A camera ball tilts between two arms that hang from a bridge, and one design must serve on either side, 80 a year. Measured from the tilt axis and the arm's inner face, the bridge lies 96 mm up, with two M4 screws 26 mm apart and two 3 mm dowels 12 mm apart, 4.5 mm out. The arm holds a 30 × 42 × 7 mm bearing at its inner face, where a rubber seal also runs. Outboard it holds either a 50 mm motor stator, 8 mm long with coils 45 mm across reaching 3 mm inward, or a 50 mm encoder reader. A cover, 27 mm out, is fixed by M3 screws 36 mm fore and aft of the axis, and leads pass through a 10 mm bush 84 mm up. Launch loads each arm with 120 N; pointing must stay true.

Strength is no issue: even with the ball turned sideways at launch, 120 N × 84 mm on the neck, 9 mm thick and 26 mm wide beside the leads' hole, gives 29 MPa. What counts is that both bearings share one line, so the arm is milled from 6061-T6 plate and its seats are finished with a boring head.

The plate is 9 mm thick, enough for M4 threads and dowels in its top edge. The dowels set the arm's position and the screws only clamp.

Round the axis a 56 mm boss, 20 mm deep, holds the seats in a row: 42.03 mm for the bearing, a 39 mm shoulder, 47 mm for the coils, then 50.05 mm from 12 mm outward. Motor and encoder fit the same seat, so one design serves both sides.

The bearing's seat is 7.4 mm deep for a 7 mm bearing. That float lets the bearing be bonded where the shaft puts it. Two ears carry the cover's screws.

The model, in FreeCAD:

```python
"""Yoke arm. z runs outward along the tilt axis, y up. Two dowels bring its seat in line with the other's; the bearing is bonded where the ball's shaft sets it."""

import FreeCAD as App
import Part
from FreeCAD import Vector

LEFT, RIGHT = 1, -1
SIDES = (LEFT, RIGHT)
YOKE_PLATE, YOKE_BOSS, YOKE_BOSS_D, YOKE_NECK, YOKE_EAR = 9, 20, 56, 36, 36
YOKE_WIRE_Z, YOKE_WIRE_D, YOKE_TAP = 84, 10, (10, 13)
BRIDGE_Z = 96
BRIDGE_SCREW_Y = 13
BRIDGE_DOWEL_Y = 6
DOWEL_HOLE = (3.02, 7, 9)
BEARING_FLOAT = 0.4
BIG_BEARING = (30, 42, 7)
RETAIN = 0.03  # play on the diameter for retaining compound
BEARING_SEAT = BIG_BEARING[1] + RETAIN


def rod(d, start, way, length):
    return Part.makeCylinder(d / 2, length, Vector(*start), Vector(*way))


def prism(face, z0, z1):
    return face.translated(Vector(0, 0, z0)).extrude(Vector(0, 0, z1 - z0))


def yoke_outline():
    neck, ear = YOKE_NECK / 2, YOKE_EAR + 6
    points = [(neck, BRIDGE_Z), (-neck, BRIDGE_Z), (-neck, 34), (-ear, 8), (-ear, -8), (-neck, -32), (neck, -32), (ear, -8), (ear, 8), (neck, 34)]
    return Part.Face(Part.makePolygon([Vector(x, y, 0) for x, y in points + points[:1]]))


def yoke_plate():
    plate = prism(yoke_outline(), 0, YOKE_PLATE)
    corners = [e for e in plate.Edges if e.BoundBox.ZLength > YOKE_PLATE / 2 and e.CenterOfMass.y < BRIDGE_Z - 1]
    return plate.makeFillet(8, corners)


YOKE_BORES = [(BEARING_SEAT, 0, BIG_BEARING[2] + BEARING_FLOAT), (39, 0, YOKE_BOSS), (47, 8.5, YOKE_BOSS), (50.05, 12, YOKE_BOSS)]  # diameter, from, to

part = yoke_plate().fuse(Part.makeCylinder(YOKE_BOSS_D / 2, YOKE_BOSS)).removeSplitter()

holes = [rod(d, (0, 0, a), (0, 0, 1), b - a) for d, a, b in YOKE_BORES]
holes += [rod(3, (s * YOKE_EAR, 0, 0), (0, 0, 1), YOKE_PLATE) for s in SIDES]
holes.append(rod(YOKE_WIRE_D, (0, YOKE_WIRE_Z, 0), (0, 0, 1), YOKE_PLATE))
for s in SIDES:
    holes += [rod(d, (s * BRIDGE_SCREW_Y, BRIDGE_Z, YOKE_PLATE / 2), (0, -1, 0), deep) for d, deep in zip((4, 3.3), YOKE_TAP)]
    holes += [rod(d, (s * BRIDGE_DOWEL_Y, BRIDGE_Z, YOKE_PLATE / 2), (0, -1, 0), deep) for d, deep in zip((DOWEL_HOLE[0], 2.9), DOWEL_HOLE[1:])]
holes.append(Part.makeCone(BEARING_SEAT / 2 + 0.3, BEARING_SEAT / 2 - 0.7, 1))

for hole in holes:
    part = part.cut(hole)

result = part.removeSplitter()
Part.show(result)
```
